A sewing table stands on two end frames, joined by a cross brace. Design the frame; 40,000 are needed a year. Heights are from the floor, depths from the frame's centre line.

- The wooden top lies at 717 mm. It has 4 mm pilot holes, 13.5 mm deep, at 118 mm to front and rear, for 6 x 25 mm countersunk wood screws.
- The brace meets the frame 12 mm inside its mid-plane, with M8 x 35 bolts at 97 mm height on the centre line and at 544 mm height, 59 mm to the rear. The bolts need 11 mm of thread in the brace.
- Wheels 28 mm across and 8 mm wide turn on 5 mm rivets of 27 mm grip, 14 mm up and 222 mm to front and rear. They roll along the table's length.
- One foot may carry 460 N.
- The frame is on show in a living room and should fit either end.
- Overall depth at most 500 mm.

A single leg rail would bend badly here. The wheel stands about 130 mm outside the rail's waist, so a 12 x 19 mm oval bar alone would see 460 x 130 / 269 = 222 MPa. I tie the two rails with an arch, a medallion and 8.5 mm lattice bars, which also make the ornament.

Grey iron, sand cast flat, gives all this in one piece. The bars are round or oval about the mid-plane, so the pattern draws both ways. Bosses are 24 mm thick, faced on both sides, which leaves the 35 mm bolts their 11 mm of thread. The upper bosses grow out of the rails on 14 mm webs. I put one on each side of the centre line, so the frame fits either end and either way round; one stays unused.

Each foot is a fork with 8.5 mm cheeks round a 10 mm slot. Countersunk pads at the top take the wood screws. Holes are drilled in a jig, and the frame is enamelled black.

CAD program (CadQuery, mm):

```python
"""Side frame, drawn flat: X is the depth from the centre line, Y the height from the floor, and Z = 0 the mid-plane."""

from math import cos, radians, sin, tan
import cadquery as cq

LEG_H = 717
STOCK = 1.5
DRAFT = 3
RAIL, ARCH, RING, LATTICE = (12, 19), (11, 15), 10.5, 8.5  # bars: round, or oval as (wide, thick)
FOOT_Y, FOOT_W, FOOT_R, FORK_W = 222, 27, 10, 10
CASTER_D = 28
AXLE_D = 5
TOP_RAIL_Z, PAD_Y, PAD_H = 709, 118, 12
RAIL_LINE = [(101, TOP_RAIL_Z), (91, 580), (86, 430), (128, 305), (198, 160), (219, 80), (FOOT_Y, 40)]
ARCH_LINE = [(3, 92), (20, 70), (55, 70), (130, 114), (188, 106), (219, 41)]
LATTICE_WAVES = [[(0, 538), (42, 622), (90, 538)], [(0, 532), (47, 453), (90, 532)], [(0, 373), (47, 447), (104, 373)]]
LATTICE_CROWN = [(25, 304), (22, 367), (-22, 367), (-25, 304)]
LATTICE_BARS = [[(68, TOP_RAIL_Z), (62, 626), (30, 626), (11, TOP_RAIL_Z)],
                [(106, 367), (79, 367), (72, 300), (52, 281)],
                [(134, 296), (122, 204), (76, 204)],
                [(76, 198), (116, 198), (126, 117), (180, 117), (181, 193)],
                [(48, 116), (62, 102), (72, 82)]]
MEDALLION_Z, MEDALLION, BAND, SHIELD, MEDALLION_SPOKE = 200, (76, 110), (56, 87), (34, 60, 7), (12, 6.2)
BOLT_Z, BOSS_R, BOSS_H = 97, 12, 12
WEB_END, WEB_W, WEB_T = 90, (20, 48), 14  # the upper bosses grow out of the rails
LEAN = 7.5
BRACE_H = 451
UP = cq.Vector(0, 0, 1)
LEG_BOSSES = [(0, BOLT_Z)] + [(s * BRACE_H * sin(radians(LEAN)), BOLT_Z + BRACE_H * cos(radians(LEAN))) for s in (-1, 1)]


def fused(pieces):
    """All the pieces joined into one body."""
    return cq.Workplane().newObject([solid for piece in pieces for solid in piece.solids().vals()]).combine()


def rounded(corners):
    """A face through corners (x, y, radius)."""
    points = [c[:2] for c in corners]
    face = cq.Sketch().polygon(points + points[:1])
    for x, y, r in corners:
        if r:
            face = face.vertices(cq.NearestToPointSelector((x, y, 0))).fillet(r).reset()
    return face


def turned(profile):
    """A solid of revolution about Z through (radius, z)."""
    return cq.Workplane("XZ").polyline(profile).close().revolve(360, (0, 0), (0, 1))


def curve(points):
    """Lines and arcs from the first point to the last; each corner between is rounded as widely as it can be."""
    points = [cq.Vector(*p) for p in points]
    edges, at = [], points[0]
    for before, corner, after in zip(points, points[1:], points[2:]):
        reach = min((corner - at).Length, (after - corner).Length * (1 if after is points[-1] else 0.5))
        start, end = [corner + (p - corner).normalized() * reach for p in (before, after)]
        if (start - at).Length > 1e-6:
            edges.append(cq.Edge.makeLine(at, start))
        edges.append(cq.Edge.makeTangentArc(start, corner - before, end))
        at = end
    if (points[-1] - at).Length > 1e-6:
        edges.append(cq.Edge.makeLine(at, points[-1]))
    return cq.Wire.assembleEdges(edges)


def oval(a, b):
    """A closed oval of four arcs, with half axes a and b."""
    small = 0.75 * a
    large = (a * a + b * b - 2 * b * small) / (2 * (a - small))
    x, y = small * (large - a) / (large - small), large * (b - small) / (large - small)
    ring = [(x, -y), (a, 0), (x, y), (0, b), (-x, y), (-a, 0), (-x, -y), (0, -b), (x, -y)]
    ring = [cq.Vector(*p) for p in ring]
    return cq.Wire.assembleEdges([cq.Edge.makeThreePointArc(*ring[k:k + 3]) for k in (0, 2, 4, 6)])


def bar(line, size):
    """A bar along a wire or a curve: round, or oval as (wide, thick)."""
    path = curve(line) if isinstance(line, list) else line
    along = path.tangentAt(0)
    section = cq.Workplane(cq.Plane(path.startPoint(), along.cross(UP), along))
    if isinstance(size, tuple):
        section = section.ellipse(size[0] / 2, size[1] / 2)
    else:
        section = section.circle(size / 2)
    return section.sweep(path, transition="transformed")


def wave(nodes, steep=0.4):
    """The corners of a wavy bar that runs from crest to trough to crest."""
    return nodes[:1] + [p for (x0, y0), (x1, y1) in zip(nodes, nodes[1:]) for p in ((x0 + steep * (x1 - x0), y0), (x1 - steep * (x1 - x0), y1))] + nodes[-1:]


def flipped(points):
    return [(-x, y) for x, y in reversed(points)]


def drafted(face, half, angle=DRAFT):
    """A face raised to both sides of the parting, with draft."""
    return cq.Workplane().placeSketch(face).extrude(half, taper=angle).mirror("XY", union=True)


def stud(r, half):
    """A round boss that stands out on both sides of the parting."""
    top = r - half * tan(radians(DRAFT))
    return turned([(0, -half), (top, -half), (r, 0), (top, half), (0, half)])


def barrel(x0, x1, y, r):
    """A round boss that lies in the parting along X; its ends are domed to draw."""
    a, b = sorted((x0, x1))
    profile = [(0, a), (r - 1.5, a + 0.4), (r, a + 1.9), (r, b - 1.9), (r - 1.5, b - 0.4), (0, b)]
    return turned(profile).rotate((0, 0, 0), (0, 1, 0), 90).translate((0, y, 0))


def cushion(face, half):
    """A raised ornament with sloping sides and soft edges."""
    return drafted(face, half, 20).faces("<Z or >Z").edges().fillet(3)


def side_frame_casting():
    (a, b), (x, y) = MEDALLION, LEG_BOSSES[2]
    web = drafted(rounded([(x, y - WEB_W[0] / 2, 0), (WEB_END, y - WEB_W[1] / 2, 0), (WEB_END, y + WEB_W[1] / 2, 0), (x, y + WEB_W[0] / 2, 0)]), WEB_T / 2, 8)
    foot = drafted(rounded([(FOOT_Y - 12, CASTER_D / 2, 0), (FOOT_Y + 12, CASTER_D / 2, 0), (FOOT_Y + 11, 40, 8), (FOOT_Y + 2, 58, 4), (FOOT_Y - 14, 54, 4)]), FOOT_R - 0.3, 5)
    fork = drafted(rounded([(FOOT_Y - FORK_W / 2, 0, 0), (FOOT_Y + FORK_W / 2, 0, 0), (FOOT_Y + FORK_W / 2, CASTER_D + 3, 3), (FOOT_Y - FORK_W / 2, CASTER_D + 3, 3)]), FOOT_R + 1, -DRAFT)
    pad = drafted(rounded([(PAD_Y - 28, LEG_H - PAD_H - 4, 3), (PAD_Y - 10, LEG_H - PAD_H - 4, 0), (PAD_Y - 10, LEG_H - PAD_H, 0), (PAD_Y + 12, LEG_H - PAD_H, 3), (PAD_Y + 12, LEG_H + STOCK, 0), (PAD_Y - 28, LEG_H + STOCK, 0)]), BOSS_H - 1, 1.5)
    half = (
        fused([bar(RAIL_LINE, RAIL), bar(ARCH_LINE, ARCH), *[bar(line, LATTICE) for line in LATTICE_BARS]])
        .union(web)
        .union(foot)
        .union(barrel(FOOT_Y - FOOT_W / 2, FOOT_Y + FOOT_W / 2, CASTER_D / 2, FOOT_R))
        .cut(fork)
        .union(pad)
    )
    return fused(
        [half, half.mirror("YZ"), bar([(-PAD_Y + 22, TOP_RAIL_Z), (PAD_Y - 22, TOP_RAIL_Z)], (12, 17))]
        + [bar(wave(flipped(nodes[1:]) + nodes), LATTICE) for nodes in LATTICE_WAVES]
        + [bar(LATTICE_CROWN, LATTICE)]
        + [stud(BOSS_R, BOSS_H + STOCK).translate((*at, 0)) for at in LEG_BOSSES]
        # the medallion: an outer ring, a flat band and a plain shield, joined by six spokes
        + [piece.translate((0, MEDALLION_Z, 0)) for piece in (bar(oval(a, b), RING), bar(oval(*BAND), (16, 7)), cushion(cq.Sketch().face(oval(*SHIELD[:2])), SHIELD[2]))]
        + [bar([(f * a * cos(radians(t)), MEDALLION_Z + f * b * sin(radians(t))) for f in (0.2, 1)], MEDALLION_SPOKE) for t in range(0, 360, 60)]
    )


boss_facing = cq.Workplane("XY", origin=(0, 0, BOSS_H)).pushPoints(LEG_BOSSES).circle(BOSS_R + 1).extrude(20)
top_facing = cq.Workplane("XZ", origin=(0, LEG_H, 0)).circle(3 * PAD_Y / 2).extrude(-20)
axle_hole = cq.Workplane("YZ", origin=(FOOT_Y - FOOT_W / 2, CASTER_D / 2, 0)).circle((AXLE_D + 0.1) / 2).extrude(FOOT_W)

frame = (
    side_frame_casting()
    .cut(boss_facing)
    .cut(boss_facing.mirror("XY"))
    .cut(top_facing)
    .cut(axle_hole)
    .cut(axle_hole.mirror("YZ"))
)
frame = (
    frame.copyWorkplane(cq.Workplane("XY", origin=(0, 0, BOSS_H)))
    .pushPoints(LEG_BOSSES)
    .hole(9, 2 * BOSS_H)
)
frame = (
    frame.copyWorkplane(cq.Workplane("XZ", origin=(0, LEG_H - PAD_H, 0)))
    .pushPoints([(-PAD_Y, 0), (PAD_Y, 0)])
    .cskHole(6.6, 12.2, 90, PAD_H)
)

result = frame
```
